Wanted: the axle for the small nose wheel of a floor robot, 50,000 a year. The wheel is plastic, 14 mm wide with a 3.25 mm bore, and turns on the axle without oil.

A plastic fork holds it. Measured from the wheel's middle plane, at the height of the axle, both cheeks run from 7.32 to 9.98 mm. The right cheek has a 3.15 mm hole and the left one a 2.47 mm hole. The axle goes in from the right, must not turn or creep out, and may stand out by up to 1.5 mm at either side. Its worst load is 13 N, when the nose drops off a door bar. Floors may be damp.

The two hole sizes call for a stepped pin: a 3 mm shank slides through the right cheek and the wheel, and a 2.5 mm tip presses into the left cheek. A 5 mm head, 1 mm high, stops it at the right.

The shank is 17.3 mm long, the same as the distance from the right cheek's outside to the left one's inside, so either the head or the shoulder may seat first; both stop the axle. The tip is 3 mm long, passes right through the 2.66 mm cheek and has a 0.3 mm chamfer to start it.

A smooth 2.5 mm tip would have a press of only 0.03 mm, and a moulded hole that came out 0.05 mm over size would leave it 0.02 mm loose; the axle could then turn or creep out. So the tip has a straight knurl, rolled to 2.6 mm over its crests. On the diameter they bite 0.13 mm into the nominal hole, and still 0.08 mm into the oversize one. The crests start 0.3 mm from the shoulder, which leaves room for the edge of the rolling dies, and 2.36 mm of their length lies in the cheek.

Even with 13 N in the middle of a 17.4 mm span, bending is 57 N mm, or 21 MPa in a 3 mm pin. Soft C10C steel is enough. Cold heading forms head and step from wire with almost no waste; zinc plating keeps off rust.

The model, in CadQuery:

```python
"""Caster axle, drawn upright: z = 0 is the underside of its head, which seats on the right cheek's outside, and +Z points to the left cheek."""

import cadquery as cq

LEAD_IN = 0.3
PIN = 3
PIN_HEAD, PIN_TIP = (5, 1), 2.5  # the head's diameter and height; the tip's diameter before its knurl is rolled
KNURL, FURROWS, RUN_OUT = 2.6, 24, 0.3  # diameter over the knurl's crests, number of its furrows, distance of the crests from the shoulder
CASTER_W = 14
FORK_EARS = (CASTER_W / 2 + 0.3, CASTER_W / 2 + 3.05)  # nominal faces of the cheeks; with draft they lie at 7.32 and 9.98 at the axle


def axle_profile(shank, tip):
    """A headed axle with a thinner tip; the head lies under z = 0."""
    (head, high), end = PIN_HEAD, shank + tip
    return [
        (0, -high),
        (head / 2, -high),
        (head / 2, 0),
        (PIN / 2, 0),
        (PIN / 2, shank),
        (PIN_TIP / 2, shank),
        (PIN_TIP / 2, shank + RUN_OUT),
        (KNURL / 2, shank + RUN_OUT),
        (KNURL / 2, end - LEAD_IN),
        (KNURL / 2 - LEAD_IN, end),
        (0, end),
    ]


def furrows(shank, tip):
    """The furrows of the tip's knurl, as deep under PIN_TIP as the crests stand over it; they start a little before the crests."""
    floor, rim = PIN_TIP - KNURL / 2, KNURL / 2 + 0.02
    furrow = (
        cq.Workplane("XY")
        .workplane(offset=shank + RUN_OUT / 2)
        .polyline([(floor, 0), (rim, -0.16), (rim, 0.16)])
        .close()
        .extrude(tip)
        .val()
    )
    return (
        cq.Workplane("XY")
        .polarArray(0, 180 / FURROWS, 360, FURROWS)
        .eachpoint(lambda loc: furrow.moved(loc))
    )


CASTER_AXLE = (sum(FORK_EARS) - 0.05, 3)

axle = (
    cq.Workplane("XZ")
    .polyline(axle_profile(*CASTER_AXLE))
    .close()
    .revolve(360, (0, 0, 0), (0, 1, 0))
    .cut(furrows(*CASTER_AXLE))
)

result = axle
```
